- **Job:** the spindle that draws the tape through a cassette deck at 47.6 mm/s, within 1.5%. It is pressed into a flywheel that turns at 450.3 rpm.
- **Tape:** a rubber roller presses it on the spindle with 3.8 N, at depths of 6.5 to 13.5 mm behind the deck's face.
- **Bearing:** one sintered bush, from 18 to 33.3 mm, reamed 0.03 mm larger than the spindle.
- **Flywheel:** its hub reaches from 33.6 to 51.5 mm, reamed 0.02 mm smaller than the spindle.
- **End stop:** a plastic pad at 56 mm. The spindle should have about 0.2 mm of end play there.
- **Wear:** tape is abrasive, and any runout is heard as waver.
- **Number:** 100,000 a year.

Speed fixes the diameter. At 450.3 rpm, or 7.505 turns a second, 47.6/(π x 7.505) gives 2.02 mm. An error of 0.01 mm is already 0.5% of speed, a third of the allowance, so the surface has to be ground.

I keep it one plain diameter from end to end, because a straight rod can be ground centreless, without centres, and comes out round and straight. Tape, bush and flywheel then all use the same surface, and no step can put them out of line.

It runs from depth 6 to 55.8, just past the roller in front and 0.2 mm short of the pad behind. The tape's middle is 8 mm ahead of the bush, where 3.8 N bends the rod only about 0.004 mm. Chamfers of 0.3 mm lead it into flywheel and bush.

The material is 420 stainless, cut from wire and hardened to about 52 HRC before grinding, against wear by the tape.

The model, in CadQuery:

```python
"""Capstan."""

import cadquery as cq

SHAFT_D = 2
PRESSED_D = SHAFT_D + 0.02
CAPSTAN_X = (6, 55.8)

result = (
    cq.Workplane("XY", origin=(0, 0, CAPSTAN_X[0]))
    .circle(PRESSED_D / 2)
    .extrude(CAPSTAN_X[1] - CAPSTAN_X[0])
    .edges("%CIRCLE")
    .chamfer(0.3)
)
```
